At each end of a servo motor's stator, the coil heads of three phases lie in tiers with 0.3 mm between them. Design the insulation that goes between one tier and the next; four are needed in each motor, 40,000 a year. A tier has three heads, each spanning 60° with 60° between them, from 45 to 50.5 mm from the axis and 6.6 mm high. At both ends of a head the coil turns inward to its slot, about 8 mm wide, from 40.5 mm outward. In the first tier, coil sides of both other phases pass inside each head, 20° and 40° from its first end, with their backs 44.25 mm from the axis; in the second tier only one of them does. A sleeve of 101.5 mm bore surrounds everything. Neighbouring phases differ by up to 600 V, and the winding may reach 155 °C.

The phases come close in two directions: tier above tier, and head beside passing coil side. One sheet has to cover both. I cut it from 0.25 mm PPSU film, which fits the 0.3 mm between tiers and stands 180 °C.

A ring of 101 by 91 mm covers the heads but for their innermost 0.5 mm, where their rounded edges leave at least 0.9 mm between tiers. Six tongues, 10 mm wide and 60° apart, reach in to 41 mm from the axis and cover the places where the coils turn toward their slots.

Six tabs, 8 mm wide, are folded down at 20° and 40° within each head's span, so one shape serves both tiers. They hang 44.35 mm from the axis, in the 0.75 mm between the passing coil sides and the heads, and reach 6.25 mm down the 6.6 mm head. Ring, tongues and tabs come from one die cut, and the tabs are folded hot.

The part in CadQuery (millimetres):

```python
"""Phase separator. Lies on one phase's coil heads, under the next one's. Tongues cover the knees, and tabs hang between the heads and the coil sides that pass them."""

import cadquery as cq

SLOTS = 18
POLES = 6
SLOT_ANGLE = 360 / SLOTS
LAMINATE = 0.25
SEPARATOR_D, SEPARATOR_BORE, TONGUE_W, TONGUE_AT, TAB_W, TAB_L, TAB_AT = 101, 91, 10, 41, 8, 6.5, 44.35

TAB_ANGLES = [(k * POLES + slot) * SLOT_ANGLE for k in range(POLES // 2) for slot in (1, 2)]


def separator_tab():
    t, inner, edge = LAMINATE, TAB_AT + LAMINATE, SEPARATOR_BORE / 2 + 1
    return (
        cq.Workplane("XZ")
        .moveTo(TAB_AT, t - TAB_L)
        .lineTo(inner, t - TAB_L)
        .lineTo(inner, -t)
        .tangentArcPoint((t, t))
        .lineTo(edge, 0)
        .lineTo(edge, t)
        .lineTo(TAB_AT + 2 * t, t)
        .tangentArcPoint((-2 * t, -2 * t))
        .close()
        .extrude(TAB_W / 2, both=True)
    )


tongues = (
    cq.Workplane("XY")
    .polarArray(TONGUE_AT, 0, 360, POLES)
    .rect(SEPARATOR_BORE / 2 + 1 - TONGUE_AT, TONGUE_W, centered=(False, True))
    .extrude(LAMINATE)
)

separator = (
    cq.Workplane("XY")
    .circle(SEPARATOR_D / 2)
    .circle(SEPARATOR_BORE / 2)
    .extrude(LAMINATE)
    .union(tongues)
)
for a in TAB_ANGLES:
    separator = separator.union(separator_tab().rotate((0, 0, 0), (0, 0, 1), a))

result = separator
```
